A servo motor's power connector needs a raised base on top of the housing, with room below it for soldered leads. The datum is the centre of an 18 mm lead hole in the housing's flat top, which is 53 wide and ends 28 behind the hole. Two M4 threads, 9.5 deep, lie 13.2 either side of the hole across the motor. The connector, an MS3102 size 22, has a 41.3 square flange with holes 31.75 apart for M3 screws; its back is 31.75 across and its solder cups reach 11.2 below the base's top. A rubber sleeve, 17.6 across with a flange 27.6 x 19.6 x 1, lines the hole. Coolant splashes it and a heavy plug is pulled by hand; connector and gasket may rise 49 above the housing. Yearly need: 1,500.

The base must be tight, stiff against a tugged plug and hollow for the leads. I cast it in A356 in a gravity die, then mill foot and top and drill and tap it.

The top is 42 square to carry the connector's flange. The foot is 59.5 x 50, wider so the plug's pull has a longer lever to work against. At 26 high it leaves nearly 10 between solder cups and floor, enough for the M4 heads and the bend of the leads. With 0.8 of pressed gasket and the connector's 22 it rises 48.8 above the housing, so the base can't grow taller.

A well 36 across opens from the top. The connector's back drops into it, and the two M4 screws go down inside it. They sit within the foot's O-ring, so they need no seals. Metal of about 3 remains between the well and the M3 threads.

The underside has a groove 1.5 deep for a 2 mm O-ring, and inside it a 28 x 20 seat, 1 deep, that traps the sleeve's flange.

The model, in FreeCAD:

```python
"""Pedestal."""

import FreeCAD as App
import Part
from FreeCAD import Vector
from math import acos, radians, sin, tan

CORE_DRAFT = 3
STOCK = 1.5
RECEPTACLE_THREAD = 7.5
CLEARANCE = {3: 3.4, 4: 4.5, 5: 5.5, 6: 6.6, 8: 9}
PITCH = {3: 0.5, 4: 0.7, 5: 0.8, 6: 1, 8: 1.25}
LEAD_HOLE = 18
POWER = (41.3, 31.75, 34.9, 31.75, 22)
GASKET_T = 1
PEDESTAL_H, PEDESTAL_TOP, PEDESTAL_W, PEDESTAL_FRONT, PEDESTAL_REAR, PEDESTAL_KNEE, PEDESTAL_R = 26, 42, 50, 32, 27.5, 11, 3.5
WELL_D, WELL_FLOOR, PEDESTAL_SCREW_Y, PEDESTAL_SPOT_D = 36, 4, 13.2, 7.5
FOOT_RING = 36
FOOT_GROOVE_W = 2.7
FOOT_GROOVE_DEPTH = 1.5
GROMMET_SEAT = (28, 20, 3.5)


def lean(height, angle=CORE_DRAFT):
    return height * tan(radians(angle))


def square_of(pitch):
    return [(x * pitch / 2, y * pitch / 2) for x, y in ((1, 1), (-1, 1), (-1, -1), (1, -1))]


def rounding(before, corner, after):
    """Start, middle and end of the arc that rounds a corner (x, y, radius)."""
    p = Vector(*corner[:2])
    a, b = (Vector(*before[:2]) - p).normalize(), (Vector(*after[:2]) - p).normalize()
    half, radius = acos(a.dot(b)) / 2, corner[2]
    return p + a * (radius / tan(half)), p + (a + b).normalize() * (radius / sin(half) - radius), p + b * (radius / tan(half))


def corner_runs(corners, z=0):
    """The points of each corner at height z: one if sharp, three if rounded."""
    runs = [rounding(corners[k - 1], c, corners[(k + 1) % len(corners)]) if len(c) > 2 else (Vector(*c),) for k, c in enumerate(corners)]
    return [[p + Vector(0, 0, z) for p in run] for run in runs]


def outline(corners, z=0):
    """A face through corners (x, y) or, rounded, (x, y, radius)."""
    runs = corner_runs(corners, z)
    edges = []
    for run, following in zip(runs, runs[1:] + runs[:1]):
        if len(run) > 1:
            edges.append(Part.Arc(*run).toShape())
        edges.append(Part.LineSegment(run[-1], following[0]).toShape())
    return Part.Face(Part.Wire(edges))


def half_section(corners):
    """The section to revolve about Z, through corners (r, z) or (r, z, radius)."""
    return outline(corners).rotated(Vector(0, 0, 0), Vector(1, 0, 0), 90)


def tap_depths(size, thread):
    """Tap drill and its depth for a blind thread."""
    return round(size - PITCH[size], 1), thread + 3 * PITCH[size]


def tapped_hole(size, thread):
    """The room that a blind tapped hole takes, from z = 0 down."""
    drill, depth = tap_depths(size, thread)
    section = half_section([(0, 0), (size / 2, 0), (size / 2, -thread), (drill / 2, -thread), (drill / 2, -depth), (0, -depth - lean(drill / 2, 31))])
    return section.revolve(Vector(0, 0, 0), Vector(0, 0, 1), 360)


PEDESTAL_SCREWS = [(0, PEDESTAL_SCREW_Y), (0, -PEDESTAL_SCREW_Y)]


def pedestal_outline(z):
    """Sides and back lean in evenly; the front rises almost upright to a knee and slopes from there."""
    part = z / PEDESTAL_H
    front = PEDESTAL_FRONT - lean(min(z, PEDESTAL_KNEE))
    front -= (front - PEDESTAL_TOP / 2) * max(z - PEDESTAL_KNEE, 0) / (PEDESTAL_H - PEDESTAL_KNEE)
    rear, width = PEDESTAL_REAR + (PEDESTAL_TOP / 2 - PEDESTAL_REAR) * part, PEDESTAL_W + (PEDESTAL_TOP - PEDESTAL_W) * part
    return [(x, y, PEDESTAL_R) for x, y in ((rear, width / 2), (-front, width / 2), (-front, -width / 2), (rear, -width / 2))]


def pedestal_casting():
    top = PEDESTAL_H + STOCK
    levels = [corner_runs(pedestal_outline(z), z) for z in (0, PEDESTAL_KNEE, PEDESTAL_H)]
    faces = [outline(pedestal_outline(z), z) for z in (0, PEDESTAL_H)]
    for k in range(4):
        # rounded corner, below and above the knee
        for lower, upper in zip(levels, levels[1:]):
            faces.append(Part.makeRuledSurface(Part.Arc(*lower[k]).toShape(), Part.Arc(*upper[k]).toShape()))
        # flat wall to the next corner; only the front (k = 1) bends at the knee
        start = [level[k][2] for level in levels]
        end = [level[(k + 1) % 4][0] for level in levels]
        for i, j in ((0, 2), (1, 3)) if k == 1 else ((0, 3),):
            points = start[i:j] + end[i:j][::-1]
            faces.append(Part.Face(Part.makePolygon(points + points[:1])))
    casting = Part.makeSolid(Part.Shell(faces))
    # well for the solder cups and the two screws
    well = half_section([(0, top), (WELL_D / 2, top), (WELL_D / 2 - lean(top - WELL_FLOOR, 2), WELL_FLOOR + 1, 1.5), (0, WELL_FLOOR + 1)])
    return casting.cut(well.revolve(Vector(0, 0, 0), Vector(0, 0, 1), 360))


pedestal = pedestal_casting()
pedestal = pedestal.cut(Part.makeCylinder(LEAD_HOLE / 2, PEDESTAL_H))
# groove of the O-ring and seat of the grommet
groove = Part.makeCylinder(FOOT_RING / 2 + FOOT_GROOVE_W, FOOT_GROOVE_DEPTH)
groove = groove.cut(Part.makeCylinder(FOOT_RING / 2, FOOT_GROOVE_DEPTH))
pedestal = pedestal.cut(groove)
length, width, radius = GROMMET_SEAT
seat = outline([(x * length / 2, y * width / 2, radius) for x, y in square_of(2)])
pedestal = pedestal.cut(seat.extrude(Vector(0, 0, GASKET_T)))
for x, y in PEDESTAL_SCREWS:
    pedestal = pedestal.cut(Part.makeCylinder(CLEARANCE[4] / 2, PEDESTAL_H, Vector(x, y, 0)))
    pedestal = pedestal.cut(Part.makeCylinder(PEDESTAL_SPOT_D / 2, PEDESTAL_H - WELL_FLOOR, Vector(x, y, WELL_FLOOR)))
for x, y in square_of(POWER[1]):
    pedestal = pedestal.cut(tapped_hole(3, RECEPTACLE_THREAD).translated(Vector(x, y, PEDESTAL_H)))

result = pedestal
Part.show(result)
```
